- Closes the open side of a fan wheel, and gives the balancing machine something to cut. 60,000 a year.
- Datum: fan axis; z from the glass.
- Wheel: nine blades of glass-filled nylon, R11.4 to 34.6, end at z 32.2. The shroud is welded to them and must centre itself there.
- Fixed inlet ring: outside radius 10.9 to 11, reaching up to z 31.6 from a flat cover at z 28. Air leaking back past it is lost suction, but nothing may touch.
- The nearest housing wall is at R37.
- 20,000 rpm. The whole rotor weighs about 40 g and needs balance grade G6.3.

It is welded to blades of glass-filled nylon, so it is moulded in the same, as a flat ring 1.2 mm thick. A rim at R34.6 rises 0.5 mm round the blade tips and centres it. The rim's outside at R35.6 leaves 1.4 mm to the housing.

At the eye a short skirt of R11.5 reaches down to z 29, outside the inlet ring. It leaves a gap of about 0.55 mm all round and 1 mm above the cover, so air must turn through a narrow way to leak back.

Grade G6.3 at 20,000 rpm allows 6.3 / 2,094 = 3 µm, so about 0.12 g mm for 40 g. A ring 1 mm high under the shroud, at R30 to 32, is there to be cut away. Ten millimetres of it weigh some 23 mg, worth 0.7 g mm, so a small nick corrects the rotor and the shroud itself stays whole.

CAD program (CadQuery, mm):

```python
"""Impeller shroud. Its rim centres it on the tips of the blades. The finished fan unit is balanced to G6.3 by cuts in the ring underneath, which are not drawn"""

import cadquery as cq

THIN = 2  # inner housings
Z_COVER = 26  # underside of the chamber cover
Z_COVER_TOP = Z_COVER + THIN
IMPELLER_R = 35
EYE_R = 11.5
BLADE_T = 1.1
Z_SHROUD = 31
SHROUD_T = 1.2
Z_BLADES = Z_SHROUD + SHROUD_T
TRIM_RADII, TRIM_H = (30, 32), 1  # the ring on the shroud that is cut away in balancing


def turned(profile):
    """A solid of revolution about Z from (radius, z) corners."""
    return cq.Workplane("XZ").polyline(profile).close().revolve(360, (0, 0), (0, 1))


rim_r, skirt, (inner, outer), low = IMPELLER_R - 1 + (BLADE_T + 0.15) / 2, Z_COVER_TOP + 1, TRIM_RADII, Z_SHROUD - TRIM_H

result = turned([(EYE_R, skirt), (EYE_R + SHROUD_T, skirt), (EYE_R + SHROUD_T, Z_SHROUD), (inner, Z_SHROUD), (inner + 0.3, low), (outer - 0.3, low), (outer, Z_SHROUD),
                 (rim_r + 1, Z_SHROUD), (rim_r + 1, Z_BLADES + 0.5), (rim_r, Z_BLADES + 0.5), (rim_r, Z_BLADES), (EYE_R + 0.3, Z_BLADES), (EYE_R, Z_BLADES - 0.3)])
```
